Four of these clamp the aluminium sections of a motor body together; 40,000 a year. Measured from the seat under the head:
- 4.5 mm clearance holes run for 161 mm, then an M4 thread in die-cast aluminium from 161 to 171.5 mm.
- The head sits in a notch of 3.9 mm radius, open to the rear, and is tightened from there.
- Clamping force: 2.75 kN each when assembled.
- In service screw and body warm by 60 K together, and the aluminium grows more than steel would.
- The head is exposed to splash water.

Heat sets the strength. Over 161 mm the body outgrows a steel screw by 11.5e-6 x 161 x 60 = 0.11 mm. Tightening stretches a 3.6 mm shank by 2,750 x 161 / (210,000 x 10.2) = 0.21 mm, so the warm load may reach 4.2 kN. On the thread's 8.78 mm² that is about 480 MPa. I use 23MnB4, hardened to class 10.9, which yields at about 940 MPa.

The screw is headed from wire and its thread rolled. The 3.6 mm shank lies close to the thread's pitch diameter, so the crests rise from the same wire. At 170 mm long it engages 9 mm of thread and stops 1.5 mm short of the thread's end. The 7 mm head clears its notch by 0.4 mm and has a 3 mm hexagon socket, because a spanner has no room there. The finish is a black zinc flake coating about 5 µm thick, because steel that is only blackened would rust in splash water. The coating adds four times its thickness, 0.02 mm, to the thread's pitch diameter, and the thread's clearance takes that up. It is applied without a plating bath, which could make the hardened steel brittle.

CAD program (build123d, mm):

```python
"""Tie screw."""

from build123d import *

TIE_D, TIE_L, TIE_SHANK, TIE_ROLLED, TIE_HEAD, TIE_KEY = 4, 170, 3.6, 16, (7, 4), (3, 2.2)


def profile(points, radius=0):
    """Half a section through the z axis, from (r, z) points; a third number rounds that corner."""
    with BuildSketch() as sketch:
        Polygon(*[p[:2] for p in points], align=None)
        for r, z, *own in points:
            if own or radius:
                fillet(sketch.vertices().sort_by_distance((r, z))[0], own[0] if own else radius)
    return Plane.XZ * sketch.sketch


def tie_outline(thread_d):
    """(r, z) from the tip to the top of the head; z = 0 under the head."""
    (d, high), shank, rolled = TIE_HEAD, TIE_SHANK / 2, TIE_ROLLED - TIE_L
    return [(0, -TIE_L), (shank - 0.4, -TIE_L), (thread_d / 2, 0.6 - TIE_L), (thread_d / 2, rolled), (shank, rolled + 0.3), (shank, -0.2), (shank + 0.2, 0),
            (d / 2, 0), (d / 2, high - 0.4), (d / 2 - 0.4, high), (0, high)]


with BuildPart() as tie:
    revolve(profile(tie_outline(TIE_D)), Axis.Z)
    with BuildSketch(Plane.XY.offset(TIE_HEAD[1])):
        RegularPolygon(TIE_KEY[0] / 2, 6, major_radius=False)
    extrude(amount=-TIE_KEY[1], mode=Mode.SUBTRACT)

result = tie.part
```
